Two free-running wheels support the tail of a 300 g floor toy at about 0.2 m/s.

From the face of the body's bracket outward:
- a fixed stub, 5 mm across, stands out 3.4 mm; its axis is 9.5 mm above the floor;
- a screw with a 7.2 mm washer seats on the stub's end, and its head ends 2.2 mm further out;
- the toy's rear shoe swings past from 17 mm out.

The wheel must turn freely without any adjustment of the screw, show no projecting screw head, and stay on under a 90 N pull. It runs dry on hard indoor floors. 200,000 are needed a year.

The axis height fixes the diameter at 19 mm. At a few newtons and low speed a plain bore is enough, so the wheel is a single ABS moulding without bearing or tyre.

Its bore is 5.3 mm on the 5 mm stub. The hub's floor is 2.8 mm thick; with 0.3 mm to the bracket and 0.3 mm under the washer, the screw can be driven tight on the stub while the wheel stays loose. Under 90 N the washer bears on this floor, whose weakest ring is 1.2 mm high and 8.6 across: 90/(π × 8.6 × 1.2) = 2.8 MPa in shear.

The wheel is 5.6 mm wide, so the screw's head sinks into a recess about 8.6 mm across. A ring-shaped hollow from the inner side leaves a rim 1.5 mm thick and keeps the walls even, so the tread does not sink in cooling.

The part in FreeCAD (millimetres):

```python
"""Rear wheel. z points outward along its axis; z = 0 is its inner face, 0.3 mm from the bracket."""

import FreeCAD as App
import Part
from FreeCAD import Vector

WHEEL_D = 19
WHEEL_W = 5.6
WHEEL_FLOOR = 2.8
STUB_D = 5

r = WHEEL_D / 2
points = [(STUB_D / 2 + 0.45, 0), (4.2, 0), (4.25, 1.6), (5.9, 1.6), (6, WHEEL_W - 1.7), (r - 1.6, WHEEL_W - 1.7), (r - 1.5, 0), (r, 0), (r - 0.08, WHEEL_W - 0.4), (r - 1.4, WHEEL_W - 0.4), (r - 1.7, WHEEL_W),
          (4.5, WHEEL_W), (4.3, WHEEL_FLOOR), (STUB_D / 2 + 0.15, WHEEL_FLOOR), (STUB_D / 2 + 0.15, 0.3)]
section = Part.Face(Part.makePolygon([Vector(x, 0, z) for x, z in points + points[:1]]))
wheel = Part.makeSolid(section.revolve(Vector(0, 0, 0), Vector(0, 0, 1), 360).Shells[0])

# outer rim edge
rim = [e for e in wheel.Edges if isinstance(e.Curve, Part.Circle) and abs(e.Curve.Radius - (r - 0.08)) < 1e-4]
wheel = wheel.makeFillet(0.9, rim)

result = wheel
Part.show(result)
```
